Thrust washers are wanted for the centre of a hand-turned vise spindle, one on each side of its boss: 800 a year.

The steel boss is 31.5 mm in diameter and rises from a 25 mm journal, with a small radius possible at its root. The surrounding chamber is 32.25 mm in diameter. Behind each washer is a flat steel face with a 25.2 mm bore. Each washer may take up to 2 mm of length.

Normal thrust is 3 kN from cutting, with the spindle still. Clamping against one jaw by mistake could bring 20 kN while it turns, at under 60 rpm. The bearing is greased once and sealed. End play is set to nil, so the thickness must be even all round.

Slow turning under high pressure on steel, with grease, suits an aluminium bronze, so I choose CuAl10. The ring is turned and parted from bar, then lapped to make its faces parallel, since any wedge would show as a tight spot once the play is set to nil.

It is 1.5 mm thick, 31.5 mm outside to match the boss, and 25.2 mm inside, which clears the journal by 0.1 mm a side. A 0.5 mm chamfer at the bore faces the boss and clears its root. That leaves a contact ring from 26.2 to 31.5 mm, about 240 mm². The pressure is 12.5 MPa at 3 kN and 83 MPa at 20 kN.

CAD program (CadQuery, mm):

```python
"""Thrust ring. Its chamfer clears the root of the boss."""

import cadquery as cq

MOUTH = 0.5
BOSS_D = 31.5
COLLAR_BORE = 25.2
RING_T = 1.5  # plain thrust rings (rolling ones find no room), greased for life

result = (
    cq.Workplane("YZ")
    .circle(BOSS_D / 2)
    .extrude(RING_T)
    .faces("<X")
    .workplane()
    .cskHole(COLLAR_BORE, COLLAR_BORE + 2 * MOUTH, 90)
)
```
